In a drag brake, a stack of disc springs sits in a round bore between a plastic pad and an adjusting screw. Each end of the stack needs a piece that spreads the force.

- Bore: 20.5 mm.
- Springs: 20 mm outside, 10.2 mm hole, 900 N.
- At one end, a plastic pad of 20.2 mm diameter, which the springs must not dig into.
- At the other end, the flat point of an M8 set screw, pushing in the middle, where the springs have their hole.
- One shape for both ends; two in each machine, 240 a year.
- Indoors, dry; it moves only when the brake is adjusted or the pad wears.

The screw end is the harder case: 900 N in the middle of a plate that may rest only on the springs' outer edge. Taken as a round plate held at 20 mm, a 3 mm steel disc sees roughly 120 MPa. At 1 mm it would see nine times that and dish. So both discs are 3 mm thick.

They are solid, because a hole would let the screw's point through. The diameter is 20 mm, the same as the springs, so the pad is pressed over nearly its whole back and the disc still slides in the 20.5 mm bore.

A plain disc is quickest turned and parted off bar, hence free-cutting steel. Tumbling takes off the burrs that could catch in the bore, and zinc keeps rust from locking it there.

The model, in OpenSCAD:

```openscad
// Brake disc.

$fn = 96;

BRAKE_PAD_D = 20.5;
BRAKE_DISC_T = 3;

outside = BRAKE_PAD_D - 0.5;
length = BRAKE_DISC_T;

cylinder(h = length, d = outside);
```
